- Carries the ring magnet of a small speed generator on a motor's shaft tail. Stations run rearward from the shaft's shoulder.
- Shaft: 15.98 across, with a flat 1 deep and 8 long, centred at 5. An M4 × 8 set screw is reached from the side there.
- Magnet: six-pole ring, 37 bore, 45 outside, 10 long, bonded. Its middle must be at 18, level with the generator's stator.
- Stator bore 46; its winding leaves 47 clear from station 7 on.
- Another rotor, with a neck 23 across, is clamped against this part's rear end at 24.
- Hardly any torque; up to 4800 rpm.
- One a motor, 5,000 a year.

The magnet's flux has to return behind it, so the hub is steel. The load is tiny, and free-cutting 11SMnPb30 turns quickly.

The bore and the magnet's seat are cut in one chucking. The air gap is only 0.5 mm, and any runout would show as ripple in the speed signal. The seat is 36.92, which leaves 0.04 a side for glue.

A collar 41 across ends at station 13 and stops the magnet there, so its middle falls at 18 without a gauge. The collar still clears the winding by 3 mm a side.

Ahead of it the neck is 30 across. That gives the set screw 7 mm of wall to thread into, over the shaft's flat. The hub is 24 long, so the end clamp presses it straight against the shoulder.

The model, in build123d:

```python
"""Tacho hub."""

from build123d import *

FRAME = 142
HALF = FRAME / 2
LEAD_IN = 0.5
SHEET = 0.5
STUB_D = 16
STUB_Z = 223
PLUG_Z = 228
TACHO_Z = 235
TACHO_SHEETS = 24
TACHO_L = SHEET * TACHO_SHEETS
TACHO_HUB_D = 37
TACHO_NECK_D = 30
TACHO_MAGNET_L = 10
HUB_END_Z = 247
GLUE_GAP = 0.04  # a side, under the ring magnet


def outline(corners):
    """A face through corners (x, y) or (x, y, radius)."""
    with BuildSketch() as sketch:
        Polygon(*[c[:2] for c in corners], align=None)
        for x, y, radius in (c for c in corners if len(c) > 2):
            fillet(sketch.vertices().sort_by_distance((x, y))[0], radius)
    return sketch.sketch


def half_section(corners):
    """The face (radius, z) that a round piece is revolved from."""
    return Plane.XZ * outline(corners)


def right_face(y, z, inset=0):
    return Plane((inset - HALF, y, z), (0, 0, 1), (-1, 0, 0))


TACHO_MAGNET_Z = TACHO_Z + (TACHO_L - TACHO_MAGNET_L) / 2


def tacho_hub_contour():
    """The hub's outside (radius, z): neck, collar and magnet seat."""
    neck, seat, collar = TACHO_NECK_D / 2, TACHO_HUB_D / 2 - GLUE_GAP, TACHO_HUB_D / 2 + 2
    shoulder, length = TACHO_MAGNET_Z - STUB_Z, HUB_END_Z - STUB_Z
    return [(neck - LEAD_IN, 0), (neck, LEAD_IN), (neck, shoulder - 2), (collar, shoulder - 2), (collar, shoulder), (seat, shoulder), (seat, length - LEAD_IN), (seat - LEAD_IN, length)]


bore, length = STUB_D / 2, HUB_END_Z - STUB_Z
with BuildPart() as hub:
    revolve(half_section([(bore, LEAD_IN), (bore + LEAD_IN, 0), *tacho_hub_contour(), (bore, length)]), Axis.Z)
    with Locations(right_face(0, PLUG_Z - STUB_Z, HALF - TACHO_NECK_D / 2)):
        Hole(4 / 2, TACHO_NECK_D / 2 - 4)

result = hub.part
```
